- Closes the open end of a hollow grip on a toaster's tongs, so that fat and water stay out.
- Datum: the grip's end face, on its axis.
- Grip: moulded phenolic, 25 mm outside at this end. Its bore is 18.5 mm at the mouth, narrows by 1.5° a side and is 58 mm deep and empty.
- The two grips of a pair are pressed together at this end, with up to 200 N. The cap must not take that blow.
- It is never removed.
- Warm, handled all day, washed.
- 12,000 a year, four per toaster.

The cap shares the grip's heat and washing, so it is phenolic too: both then swell alike and match in colour. Phenolic is too brittle for snap hooks, so the cap is glued with heat-resistant epoxy.

A spigot 8 mm long gives the glue its area. It starts at 18.3 mm and has the bore's own 1.5° taper, which leaves an even 0.1 mm for the glue and lets the piece out of its mould. The spigot is hollow, with a wall of about 2 mm, so that it cures evenly with the thin flange.

The flange is 22 mm across and 1.5 mm thick. It covers the bore's mouth by 1.75 mm all round, yet stays 1.5 mm inside the grip's outer edge, so the grips meet each other and not the caps. Its outer edge is rounded by 1 mm for the hand.

Compression moulding suits the material, and the mould parts under the flange.

The part in FreeCAD (millimetres):

```python
"""End cap."""

import math

import FreeCAD as App
import Part
from FreeCAD import Vector

CAP_D = 22
CAP_H = 1.5
GRIP_BORE = 18.5
BORE_DRAFT = 1.5
SPIGOT_L = 8
GLUE_GAP = 0.1

cap = Part.makeCylinder(CAP_D / 2, CAP_H)
top_edges = [e for e in cap.Edges if e.BoundBox.ZMin > CAP_H / 2]
cap = cap.makeFillet(1, top_edges)

# hollow spigot
outer_r = GRIP_BORE / 2 - GLUE_GAP
inner_r = GRIP_BORE / 2 - 2.2
draft = SPIGOT_L * math.tan(math.radians(BORE_DRAFT))  # wall thins towards the tip
tip = Vector(0, 0, -SPIGOT_L)
spigot = Part.makeCone(outer_r - draft, outer_r, SPIGOT_L, tip).cut(
    Part.makeCone(inner_r + draft, inner_r, SPIGOT_L, tip)
)

result = cap.fuse(spigot).removeSplitter()
Part.show(result)
```
